An air cylinder fires a seed needle inside an MRI scanner. It needs a rear end closure with a rod seal. The cylinder's rear shoulder is the datum.

- Cylinder: bore 20 mm, with an M24x1 male thread to 5.3 mm behind the shoulder. Its end face lies at 7.2 mm and seals on an O-ring 21 x 1.
- Rod: 12 mm, sliding 70 mm at up to 500 mm/s.
- Air up to 8.3 bar comes in here by a 4 mm line. Vacuum through the same line draws the rod back with only 16 N, so friction must stay low.
- The whole cylinder travels along its axis, driven with up to 270 N. This part ends the forward travel against a fixed ring with a 30.2 mm bore, chamfered to 31 mm. The cylinder, 30 mm across, has 0.1 mm of play all round in that ring.
- It moves inside a 54 mm tube, which narrows to 40 mm over the last 3.5 mm before the fixed ring.
- No metal. Two a year.

Friction decides the rod seal. Its groove is 13.7 mm across, so a ring of 1 mm cord is squeezed by 15% on the 12 mm rod: enough to seal, light enough for the vacuum. Bore, groove and thread are turned in one chucking, because a seal off centre would drag.

The M24x1 socket is 8 mm deep. Its floor stops 0.8 mm from the cylinder's end and squeezes the face ring by 20%. Air at 8.3 bar pushes the gland off with about 250 N, which loads the thread with under 2 MPa. At the stop the drive's 270 N pulls the same way, which makes 520 N and about 4 MPa. PPSU bears that.

The air port sits 9 mm off the axis, within the cylinder's bore, with an M3 thread for a hose barb.

The body is 36 mm across and 18 mm long. It is wider than the fixed ring's bore and so stops the travel. With a 32 mm body, only a 0.1 mm flat land meets after both chamfers. That is too little: the land has 10 mm² in all, so 270 N press on it with 28 MPa, and the cylinder's play can take it away on one side. At 36 mm the land is 2.1 mm wide and has about 220 mm², so the same force presses with 1.2 MPa, and 2 mm stay free all round in the tube's 40 mm neck. That stop is to be tested.

The model, in CadQuery:

```python
"""Gland. The cylinder's rear shoulder lies at z = -96, and the body runs back from there to z = -114."""

import cadquery as cq

PITCH = {3: 0.5, 4: 0.7, 5: 0.8, 6: 1, 8: 1.25, 16: 2, 22: 1, 24: 1}  # M22 and M24 are fine
LEAD_IN = 0.4
BARB_STUD = 4
LINE_BARB_THREAD = 3
LINE_BARB_BORE = 1.5
SHOULDERS_S = (-6, 96)
SPIGOT_D = 24
SPIGOT_L = 8
GLAND_D = 36  # leaves a flat land 2.1 wide against the fixed ring
GLAND_L = 18
GLAND_PORT_R = 9
SPIGOT_THREAD = 6.4
PISTON_ROD_D = 12
GLAND_GROOVE_D = 13.7


def core_depth(size, depth):
    return depth + 2 * PITCH[size]


front = -SHOULDERS_S[1]
front_plane = cq.Workplane("XY", origin=(0, 0, front))
groove_plane = cq.Workplane("XY", origin=(0, 0, front - SPIGOT_L - 2))
port_plane = cq.Workplane("XY", origin=(0, GLAND_PORT_R, front - GLAND_L))

gland = (
    front_plane.circle(GLAND_D / 2)
    .extrude(-GLAND_L)
    .edges("%CIRCLE")
    .chamfer(LEAD_IN)
    .copyWorkplane(front_plane)
    .circle((PISTON_ROD_D + 0.1) / 2)
    .cutBlind(-GLAND_L)
    .copyWorkplane(front_plane)
    .circle(SPIGOT_D / 2)
    .cutBlind(-SPIGOT_THREAD)
    .copyWorkplane(front_plane)
    .circle((SPIGOT_D - 1) / 2)
    .cutBlind(-SPIGOT_L)
    .copyWorkplane(groove_plane)
    .circle(GLAND_GROOVE_D / 2)
    .cutBlind(-1.4)
)

gland = (
    gland.copyWorkplane(port_plane)
    .circle(LINE_BARB_BORE / 2)
    .cutBlind(GLAND_L - SPIGOT_L)
    .copyWorkplane(port_plane)
    .circle(LINE_BARB_THREAD / 2)
    .cutBlind(BARB_STUD + 1)
    .copyWorkplane(port_plane)
    .circle((LINE_BARB_THREAD - PITCH[LINE_BARB_THREAD]) / 2)
    .cutBlind(core_depth(LINE_BARB_THREAD, BARB_STUD + 1))
)

result = gland
```
